- Carries a robot's forearm on the output of its roll reducer.
- Datum: the reducer's mounting face on the elbow, a round nose 132 mm across.
- Reducer: fixed flange 115 mm across, with screw heads up to 13 mm; fixed body 90 mm, up to 18 mm. The turning output is 76 mm across and ends at 21 mm, with twelve M4 threads on a 57 mm circle. Inside it the input, 35 mm across, turns much faster and ends at 22 mm.
- Forearm tube: its end face at 28 mm, with an 82 mm recess 4.5 mm deep, twelve holes for M5 on a 110 mm circle, and a hole for a 4 mm dowel on the same circle, midway between two of them. At zero the dowel stands 3 degrees anticlockwise of the nose's notch, seen from the tube.
- A cable sleeve, 28 mm outside, hangs through the middle from a 46 mm flange with three M3 screws on 38 mm.
- Loads: 231 N m bending, 137 N m torque at peak. Travel ±150 degrees.
- A pin must be able to mark zero between nose and hub. The nose has a notch for it, 6 mm wide and 4 mm deep, which runs in from the edge to 62 mm from the axis.
- Yearly need: 300.

The hub has to reach over a fixed flange to a smaller turning output, so it is a stepped bell. Every fit lies on one axis, which makes it a lathe part; 6061 keeps it light at the arm's end.

A lip 2.5 mm deep, bored 76.03 mm, centres it on the output. On the other side an 82 mm spigot, 3.5 mm high, centres the tube. Inside, the bell clears the fixed flange, the screw heads and the body's side by 1 mm, and the body's end by 0.5. A relief 44 mm across and 1.5 mm deep clears the input's end by 0.5. Outside it matches the nose at 132 mm, with a 1 mm gap that keeps large chips out.

Bending pulls on the M4 screws with 4 × 231 / (12 × 0.057) = 1.35 kN each. Torque asks more of them: 2 × 137 / (12 × 0.057) = 0.40 kN of friction at each, which at a coefficient of 0.15 takes 2.67 kN of clamp. Together that is 4.0 kN, so the screws are class 12.9, tightened to about 6 kN. They clamp 10.5 mm of metal. The M5 threads in the rim are 14 mm deep.

A pressed-in dowel sets the tube's angle, and a 6 mm notch in the rim faces one in the nose for the zero pin.

The model, in FreeCAD:

```python
"""Forearm hub."""

import math

import FreeCAD as App
import Part
from FreeCAD import Vector

FORE_L = 660
LEAD = 0.5  # lead-in chamfer of seats and spigots
SLIP = 0.04  # comes off a turned spigot
BORED_PLAY = 0.03
SMALL_DOWEL = (4, 10)
NOTCH, NOTCH_RUN = (6, 4), 10  # zero notches, width and depth: at an axis's zero a pin lies in the two on either side of its joint
CLEAR = {2.5: 2.9, 3: 3.4, 4: 4.5, 5: 5.5, 6: 6.6, 8: 9, 10: 11, 12: 13.5}
WAVE_25 = dict(d=115, flange=9, screw=4, body=90, face=21, out_d=76, out_pcd=57, out_count=12)
WAVE_LIP = 2.5
WAVE_LEAD = 0.3
NOSE_X = -129
NOSE_NOTCH = 65
TUBE_X = (226, 503)
TUBE_REAR = dict(pcd=110, screw=5, spigot=82, clock=18)
TUBE_SCREWS, SPIGOT_L = 12, 3.5
TUBE_DOWEL_ANGLE = 75  # from a flange's first screw
HUB_D, HUB_GAP, HUB_RELIEF = 132, 1, (44, 1.5)
SLEEVE = dict(d=28, pcd=38)


def bolt_circle(z, pcd, count, start=0):
    return [radial(start + 360 * k / count, pcd / 2, z) for k in range(count)]


def radial(angle, r, z):
    """A place in a hub's face; the angle counts from the hub's x."""
    a = math.radians(angle)
    return Vector(r * math.cos(a), r * math.sin(a), z)


def turn(points):
    """Revolves a half section of (radius, z) points about z."""
    corners = [Vector(r, 0, z) for r, z in points]
    section = Part.Face(Part.makePolygon(corners + corners[:1]))
    return section.revolve(Vector(0, 0, 0), Vector(0, 0, 1), 360)


def sink(shape, places, d, depth):
    return shape.cut([Part.makeCylinder(d / 2, depth, p, Vector(0, 0, -1)) for p in places])


def fit(d):
    """The seat for a bought spigot, H7."""
    return d + BORED_PLAY


def notch(shape, place):
    """A zero notch, from this place outward along y."""
    r = NOTCH[0] / 2
    a, b = place + Vector(-r, 0, 0), place + Vector(r, 0, 0)
    run = Vector(0, NOTCH_RUN, 0)
    profile = Part.Wire([
        Part.LineSegment(a + run, a).toShape(),
        Part.Arc(a, place + Vector(0, -r, 0), b).toShape(),
        Part.LineSegment(b, b + run).toShape(),
        Part.LineSegment(b + run, a + run).toShape(),
    ])
    return shape.cut(Part.Face(profile).extrude(Vector(0, 0, NOTCH[1])))


def dowel_hole(shape, places, dowel):
    """Reamed for one half of a dowel."""
    shape = sink(shape, places, dowel[0], dowel[1] / 2 + 1.5)
    return sink(shape, places, dowel[0] - 0.2, dowel[1] / 2 + 2.3)


HUB_FACE = FORE_L + NOSE_X - TUBE_X[1]  # the hub is drawn from reducer 4's seat
HUB_TOP = HUB_FACE + SPIGOT_L
HUB_ROOF = WAVE_25["flange"] + WAVE_25["screw"] + HUB_GAP  # over the heads of the reducer's screws
HUB_LIP, HUB_SEAT_R = WAVE_25["face"] - WAVE_LIP, fit(WAVE_25["out_d"]) / 2
HUB_SPIGOT_R = (TUBE_REAR["spigot"] - SLIP) / 2
HUB_OUTSIDE = [
    (HUB_D / 2, HUB_GAP),
    (HUB_D / 2, HUB_FACE - 1),
    (HUB_D / 2 - 1, HUB_FACE),
    (HUB_SPIGOT_R, HUB_FACE),
    (HUB_SPIGOT_R, HUB_TOP - LEAD),
    (HUB_SPIGOT_R - LEAD, HUB_TOP),
]
HUB_INSIDE = [
    (WAVE_25["d"] / 2 + HUB_GAP, HUB_GAP),
    (WAVE_25["d"] / 2 + HUB_GAP, HUB_ROOF),
    (WAVE_25["body"] / 2 + HUB_GAP, HUB_ROOF),
    (WAVE_25["body"] / 2 + HUB_GAP, HUB_LIP),
    (HUB_SEAT_R + WAVE_LEAD, HUB_LIP),
    (HUB_SEAT_R, HUB_LIP + WAVE_LEAD),
    (HUB_SEAT_R, WAVE_25["face"]),
    (HUB_RELIEF[0] / 2, WAVE_25["face"]),
    (HUB_RELIEF[0] / 2, WAVE_25["face"] + HUB_RELIEF[1]),
    (SLEEVE["d"] / 2, WAVE_25["face"] + HUB_RELIEF[1]),
    (SLEEVE["d"] / 2, HUB_TOP),
]
HUB_RIM_HOLES = bolt_circle(HUB_FACE, TUBE_REAR["pcd"], TUBE_SCREWS, TUBE_REAR["clock"])
HUB_HOLES = bolt_circle(HUB_TOP, WAVE_25["out_pcd"], WAVE_25["out_count"])
SLEEVE_HOLES = bolt_circle(HUB_TOP, SLEEVE["pcd"], 3)
HUB_NOTCH = Vector(0, NOSE_NOTCH, HUB_GAP)
HUB_DOWEL = radial(TUBE_REAR["clock"] + TUBE_DOWEL_ANGLE, TUBE_REAR["pcd"] / 2, HUB_FACE)

part = turn(HUB_OUTSIDE + HUB_INSIDE[::-1])
part = sink(part, HUB_RIM_HOLES, TUBE_REAR["screw"], HUB_FACE - HUB_ROOF)
part = dowel_hole(part, [HUB_DOWEL], SMALL_DOWEL)
part = sink(part, HUB_HOLES, CLEAR[4], HUB_TOP - WAVE_25["face"])
part = sink(part, SLEEVE_HOLES, 3, HUB_TOP - WAVE_25["face"])
part = notch(part, HUB_NOTCH)

result = part
Part.show(result)
```
